Two upright side frames of a robot turret stand 80 mm apart and need a cross member at the front that fixes this distance. Each frame has 3.4 mm holes at heights of 128 and 153 mm above the bench, 3 mm behind its front edge; a 12 mm thick post behind the member has two M4 threads, 22 mm right of the middle, at heights of 129 and 151 mm. That post passes on end-stop loads, up to 1.2 kN fore or aft when the drive stalls and 3.5 kN in an overrun shared with the floor; the space below 115 mm stays open for access to leads, lids lie at 159 mm, and 200 are made a year.

The length is the critical size: milled to 80 mm, it sets the side frames apart when their screws are drawn up. A bar of 6061 cut in the vise gives two parallel ends.

It is 6 mm thick, so the frames' holes, 3 mm behind the front edge, meet the middle of its ends. Each end has two M3 threads. The height runs from 122 to 159 mm: level with the lids and clear of the open space.

Two countersunk M4 holes face forward, so the post's screws lie flush.

If the plate took the whole stall load, the moment at those holes would be 1,200 x 18 x 62 / 80 = 16.7 N m. Counting only the 19 mm of height left beside the countersinks, that is 147 MPa, against a yield of about 275. In the 3.5 kN overrun it relies on the floor's share, which has to be tested.

CAD program (CadQuery, mm):

```python
"""Front plate, drawn lying on its rear face: x runs to the turret's left, y is the height above the bench, and z points forward."""

import cadquery as cq

PITCH = {3: 0.5, 4: 0.7, 5: 0.8, 6: 1.0}
CLEARANCE = {3: 3.4, 4: 4.5, 5: 5.5, 6: 6.6}
COUNTERSINK = {4: 9.0, 5: 11.2}  # ISO 10642
THREAD_DEPTH = {3: 8, 4: 10, 5: 13, 6: 16}
RUN_OUT = 3  # pitches of tap drill under a blind thread
CHEEK_IN = 40
DECK = 159
WALL_T, FRONT_BOTTOM = 6, 122  # the well is open under the front plate
FRONT_SCREWS = (128, 153)
POST_SCREW_AT, POST_SCREWS = 22, (129, 151)

FRONT_PLATE_HOLES = [(-POST_SCREW_AT, z) for z in POST_SCREWS]


def tapped(body, plane, points, size):
    return (
        body.copyWorkplane(cq.Workplane(plane))
        .pushPoints(points)
        .hole(size, THREAD_DEPTH[size])
        .pushPoints(points)
        .hole(size - PITCH[size], THREAD_DEPTH[size] + RUN_OUT * PITCH[size])
    )


def countersunk(body, plane, points, size):
    return (
        body.copyWorkplane(cq.Workplane(plane))
        .pushPoints(points)
        .cskHole(CLEARANCE[size], COUNTERSINK[size], 90)
    )


def turret_wall(bottom, screws):
    """Its milled length sets the cheeks apart."""
    wall = cq.Workplane("XY", origin=(0, (bottom + DECK) / 2, 0)).box(
        2 * CHEEK_IN, DECK - bottom, WALL_T, centered=(True, True, False)
    )
    for side in (-1, 1):
        edge = cq.Plane(origin=(side * CHEEK_IN, 0, WALL_T / 2), xDir=(0, 1, 0), normal=(side, 0, 0))
        wall = tapped(wall, edge, [(z, 0) for z in screws], 3)
    return wall


plate = turret_wall(FRONT_BOTTOM, FRONT_SCREWS)
plate = countersunk(plate, cq.Plane.named("XY", origin=(0, 0, WALL_T)), FRONT_PLATE_HOLES, 4)

result = plate
```
